- Purpose: hold the outer ring of a crossed roller bearing in a turntable. It turns with them, up to 60 rpm.
- Datum: the exposed face of that outer ring, 125 mm outside and 112.5 mm inside. The inner ring, which stands still, ends flush with it.
- The turntable has a 150 mm bore beyond the bearing. Its end face, from 150 to 156 mm in diameter, lies 2.92 mm beyond the datum.
- Twelve M4 screws on a 136 mm circle come through the turntable from the bearing's far side and end 6.5 mm beyond the datum. Each pulls with 1.87 kN.
- About 10 kN must reach the bearing ring, evenly, with no fitting by hand.
- Fixed parts: a 106 mm shoulder inside, a face 7.5 mm beyond the datum, and a bracket 80 mm from the axis.
- 60 a year, in a clean room.

The screws sit 5.5 mm outside the bearing. A ring that touched only the bearing would tip about its edge and dish. So this clamp bridges: it presses on the bearing inside the screws and on the turntable's end face outside them.

I turn it from 6061. The face that meets the bearing runs down to a 119 mm bore, clear of the inner ring. A 149.4 mm step, 3 mm high, enters the turntable's bore, and above it a 4 mm rim reaches out to 156 mm. The rim starts 3 mm from the datum, so it stands 0.08 mm off the end face when the bearing is first touched. The screws draw it down, and the bearing is always gripped first.

With the screws about midway, roughly half of their 22 kN goes to the bearing. At 7 mm thick the ring clears the fixed face by 0.5 mm, and the M4 threads are cut right through it.

The part in OpenSCAD (millimetres):

```openscad
// Outer clamp.

$fn = 96;

TABLE_D = 156;
TAB_ANGLE = 192;
BEARING_D = 125;
SHOULDER = 3;
NIP = 0.6;
TABLE_SCREWS = 68;
CLAMP_SCREWS = 12;
OUTER_CLAMP_T = 7;
OUTER_RIM_T = 4;
OUTER_HEEL_D = 150;
OUTER_SHOULDER_D = BEARING_D - 2 * SHOULDER;
LEAD = 0.3;
EPS = 0.01;

// Half section: radius and height, outer corners chamfered.
module section() {
    heel_r = (OUTER_HEEL_D - NIP) / 2;
    rim_r = TABLE_D / 2;
    bore_r = OUTER_SHOULDER_D / 2;
    rim_z = OUTER_CLAMP_T - OUTER_RIM_T;

    polygon([
        // heel
        [heel_r - LEAD, 0],
        [heel_r, LEAD],
        [heel_r, rim_z],
        // rim
        [rim_r - LEAD, rim_z],
        [rim_r, rim_z + LEAD],
        [rim_r, OUTER_CLAMP_T - LEAD],
        [rim_r - LEAD, OUTER_CLAMP_T],
        // bore
        [bore_r + LEAD, OUTER_CLAMP_T],
        [bore_r, OUTER_CLAMP_T - LEAD],
        [bore_r, LEAD],
        [bore_r + LEAD, 0]
    ]);
}

module clamp() {
    difference() {
        rotate_extrude($fn = 360) section();

        for (k = [0 : CLAMP_SCREWS - 1])
            rotate([0, 0, TAB_ANGLE + 15 + 360 * k / CLAMP_SCREWS])
                translate([TABLE_SCREWS, 0, -EPS])
                    cylinder(d = 4, h = OUTER_CLAMP_T + 2 * EPS);
    }
}

clamp();
```
